At the end of a crank arm, this pin carries the plastic wheel on which a lifting rope is fixed. The arm is aluminium, 12 mm thick, with an M10 × 1 thread right through. Its outer face is the datum.

The wheel is 16 mm wide, has an 8.1 mm bore and must run with its middle 22.5 mm from the datum. It turns freely on the pin, without grease, and has to come off when the rope is changed.

The rope always pulls upward while the crank turns, at up to 55 rpm either way: 143 N running, 250 N at rest. The pin therefore sees bending from all sides. Plan for 40 a year, used indoors and wiped down.

Hexagon bar in stainless 303 gives spanner flats for nothing: 14 mm across, left standing for 14.3 mm. That length also places the wheel, since 14.3 + 0.2 play + 8 is 22.5 mm. Both ends are turned from the bar.

The journal is 8 mm. A groove for a bought 6 mm retaining clip starts 30.7 mm from the arm, which gives the wheel 0.4 mm of end play and lets it off without unscrewing the pin.

The M10 × 1 end is 12 mm long, the arm's thickness, with a relief of 8.4 mm diameter so that the hexagon seats flat. The relief is the weakest section: 250 N × 24.5 mm / 58 mm³ = 105 MPa at rest, and about 60 MPa reversing when running. Because the crank runs both ways, the thread needs locking compound.

The part in CadQuery (millimetres):

```python
"""Crank pin."""

import math
import cadquery as cq

P30 = 30  # the frame's 30 mm aluminium profile; only its size counts here
THICK = 4
FIXED_X = 154
SHEAVE_W = 16
B608 = (8, 22, 7, 12.5)  # bore, outside, width, inner ring
SPACER_L = 7.5
STANDOFF = SPACER_L + B608[2] / 2  # from a bracket on the frame to the middle of the pulley that guides the rope above the crank
ROPE_X = FIXED_X - P30 / 2 - THICK - STANDOFF
HUB_X = 66
ARM_Z = 23.5
ARM_T = 12
PIN_X = HUB_X + ARM_Z + ARM_T
PIN_AF = 14
PIN_D = 8
PIN_THREAD = (10, 12)
PIN_L = 36
CLIP = (6, 0.7)

PIN_HEX = ROPE_X - PIN_X - SHEAVE_W / 2 - 0.2
PIN_GROOVE, PIN_RELIEF = PIN_HEX + SHEAVE_W + 0.4, (8.4, 2)

(d, length), r = PIN_THREAD, PIN_D / 2
shaft = (
    cq.Workplane("XZ")
    .polyline([
        (0, -length), (d / 2 - 1, -length), (d / 2, 1 - length), (d / 2, -PIN_RELIEF[1]),
        (PIN_RELIEF[0] / 2, -PIN_RELIEF[1]), (PIN_RELIEF[0] / 2, 1), (r, 1),
        (r, PIN_GROOVE), (CLIP[0] / 2, PIN_GROOVE),
        (CLIP[0] / 2, PIN_GROOVE + CLIP[1] + 0.05), (r, PIN_GROOVE + CLIP[1] + 0.05),
        (r, PIN_L - 0.5), (r - 0.5, PIN_L), (0, PIN_L),
    ])
    .close()
    .revolve(360, (0, 0), (0, 1))
)
pin = (
    cq.Workplane("XY")
    .polygon(6, PIN_AF / math.cos(math.pi / 6))
    .extrude(PIN_HEX)
    .union(shaft)
)

result = pin
```
